- Joins a robot's torso frame to the top of its lifting column, and houses the lift's gearbox.
- Datum: column's top face and axis; x across, y to the rear, mm.
- Column below: M6 threads, 18 deep, at (±43, ±43).
- Torso's floor plate above, 10 thick: M6x20 screws at (±46, ±26), and two 4 mm dowels at (±46, 0).
- Gearbox between them: 38 square, 26 high, four M4x25 screws at (±14, ±14) whose heads bear 19 above its underside. A 30 mm guard tube hangs from it into the column. Its 10 mm crank shaft leaves to the rear, 16.5 above its underside.
- A 9.5 mm power cord rises at (-24.5, 0), through a nylon bush of 11.5 mm that is glued into this part.
- Load: 425 N down and 130 N m in any direction. While the height is set, the lift holds the 425 N up through the gearbox's screws.
- Indoors, in plain view. Yearly need: 200.

Column, gearbox and torso share one axis, so this is a turned part in 6061, with the bolt patterns and a notch milled afterwards. The body is 170 mm across, with a rim of 176 near the top.

A 6 mm floor lies under the gearbox and gives its M4 screws their thread: 25 - 19 = 6 mm. While the height is set, the torso hangs from the gearbox by these four screws, with 425 / 4 = 106 N each, which is little for M4. Gearbox and floor make 32 mm, so a height of 33 leaves 1 mm under the torso's plate. The room round the gearbox is 76 mm across, which also takes the cord. The guard tube passes a 31 mm bore.

The column's screws bear 20 mm up in counterbores, so M6x35 screws reach 15 mm into the column. Under 130 N m each carries about 130 / 0.086 / 2 = 760 N, or 1,070 N at most along a diagonal. The frame's M6 threads are 14 mm deep, and the dowels are pressed in. A 12 mm wide notch, open at the top, lets the gearbox be lowered in with its crank shaft.

CAD program (CadQuery, mm):

```python
"""Waist flange."""

import cadquery as cq

PITCH = {2.5: 0.45, 3: 0.5, 4: 0.7, 5: 0.8, 6: 1, 8: 1.25, 10: 1.5, 12: 1.75}
CLEAR = {2.5: 2.9, 3: 3.4, 4: 4.5, 5: 5.5, 6: 6.6, 8: 9}
SINK = {2.5: 4.8, 3: 6.5, 4: 7.8, 5: 9.5, 6: 11}  # counterbores for cap screws
LEAD = 0.5
TIGHT = 0.02


def grid(us, vs):
    return [(u, v) for u in us for v in vs]


def both(v):
    return (-v, v)


COLUMN_PORTS = grid(both(43), both(43))
GEARBOX_BOLTS = grid(both(14), both(14))
GUARD_D = 30
WAIST_H = 33
WAIST_D = 170
WAIST_FLOOR = 6
WAIST_LEAD = (-24.5, 0)
LEAD_D = 9.5
FLOOR_BOLTS = grid(both(46), both(26))
FRAME_DOWEL = (4, 12)
WAIST_DOWELS = grid(both(46), [0])


def tapped(places, m, depth, level):
    """Blind threads, with the tap drill's run-out."""
    core, run = round(m - PITCH[m] + 0.001, 2 if m < 3 else 1), depth + 2 * PITCH[m]
    tool = (
        cq.Workplane("XZ")
        .polyline([(0, 0), (m / 2, 0), (m / 2, -depth), (core / 2, -depth), (core / 2, -run), (0, -run - 0.18 * core)])
        .close()
        .revolve(360, (0, 0), (0, 1))
        .val()
    )
    return cq.Workplane("XY", origin=(0, 0, level)).pushPoints(places).eachpoint(lambda loc: tool.moved(loc), True)


def waist_profile():
    bore, body, rim, lip, well = (GUARD_D + 1) / 2, WAIST_D / 2, WAIST_D / 2 + 3, WAIST_D / 2 - 3, 76 / 2
    return [
        (bore, LEAD),
        (bore + LEAD, 0),
        (body - 1.5, 0),
        (body, 1.5),
        (body, 26),
        (rim, 27.5),
        (rim, 30 - LEAD),
        (rim - LEAD, 30),
        (lip, 30),
        (lip, WAIST_H - LEAD),
        (lip - LEAD, WAIST_H),
        (well + LEAD, WAIST_H),
        (well, WAIST_H - LEAD),
        (well, WAIST_FLOOR),
        (bore, WAIST_FLOOR),
    ]


crank_slot = cq.Workplane("XY").box(12, 70, WAIST_H - WAIST_FLOOR - 10, centered=(True, False, False)).translate((0, 30, WAIST_FLOOR + 10))

result = (
    cq.Workplane("XZ")
    .polyline(waist_profile())
    .close()
    .revolve(360, (0, 0), (0, 1))
    .faces(">Z")
    .workplane(origin=(0, 0, WAIST_H))
    .pushPoints(COLUMN_PORTS)
    .cboreHole(CLEAR[6], SINK[6], WAIST_H - 20)
    .pushPoints(WAIST_DOWELS)
    .hole(FRAME_DOWEL[0] - TIGHT)
    .pushPoints(GEARBOX_BOLTS)
    .hole(4)
    .pushPoints([WAIST_LEAD])
    .hole(LEAD_D + 2)
    .cut(tapped(FLOOR_BOLTS, 6, 14, WAIST_H))
    .cut(crank_slot)  # for the crank
)
```
